In the palm of a toy robot hand glows a round core. Under it sits a bought light brick, 15.8 mm square, which is switched by turning a stud in its middle through 90°. The piece to design is the lens over it, which is also the knob of that switch.

Datum: the foot of the switch's stud, on its axis.
- Stud: 4.84 mm across, 1.8 mm high, on a round plinth of 7 mm. The lens may rest on this plinth and must turn the stud by friction.
- A pin's head under the lens, 22 mm from the axis, reaches up to 2.2 mm below the datum.
- The ball of a small lever outside it comes to 24.1 mm from the axis, and reaches up to 1.2 mm below the datum.
- A row of fixed, rounded panels on one side also starts 24.1 mm from the axis. Its edge there lies 1.7 mm below the datum, and further out it rises above the datum.
- Light must pass, with a blue tint. The lens should hide the square brick and offer fingers a hold.
- It is turned often, and knocked now and then.

Needed: 20,000 a year.

A lens that is also a knob needs clarity and toughness, so I choose clear blue polycarbonate. The tool is polished for the top, but finely blasted for the underside of the skin: clear all through, the lens would show the square brick. Frosted there, about 6 mm above the brick, it passes the light and blurs the outline.

The dish is 48 mm across, nearly all the room there is. It covers the brick, whose corners lie 11 mm from the axis, and gives fingers a long lever on the switch. The skin is 1.5 mm thick and rises by 5.5 mm from rim to crown. The rim lies 1.4 mm below the datum, which leaves 0.8 mm over the pin's head. Three rings, 0.5 mm proud, run round the top.

In the middle a boss of 7.4 mm comes down to the plinth. Its socket is 4.8 mm across over the stud's height and grips by 0.04 mm, then narrows slightly up to the crown. Whether this friction always turns the switch past its detent has to be tested on samples.

The shape is drawn in one direction. The mould parts at the rim and is gated there, away from the lit middle. The gate's stub is cut flush, because the rim turns only about 0.2 mm from the row of panels.

CAD program (build123d, mm):

```python
"""Dish. A shallow dish, 48 mm across, with three raised rings."""

from build123d import *

STUD_H = 1.8
SOCKET = 4.8
ROUND = 7.6
DISH_R = 24
DISH_RISE = 5.5

rim, crown, wall = -1.4, DISH_RISE - 1.4, 1.5
with BuildPart() as dish:
    with BuildSketch(Plane.XZ):
        with BuildLine():
            ThreePointArc((0, crown + wall), (DISH_R / 2, crown + wall - DISH_RISE / 4), (DISH_R, rim + wall))
            Line((DISH_R, rim + wall), (DISH_R, rim))
            ThreePointArc((DISH_R, rim), (DISH_R / 2, crown - DISH_RISE / 4), (ROUND / 2, crown - 0.1))
            Polyline((ROUND / 2, crown - 0.1), (ROUND / 2 - 0.1, 0), (SOCKET / 2, 0), (SOCKET / 2, STUD_H), (SOCKET / 2 - 0.05, crown), (0, crown), (0, crown + wall))
        make_face()
        with Locations(*[(r, crown + wall - DISH_RISE * (r / DISH_R) ** 2 - 0.2) for r in (6, 14, 19)]):
            Circle(0.7)
    revolve(axis=Axis.Z)

result = dish.part
```
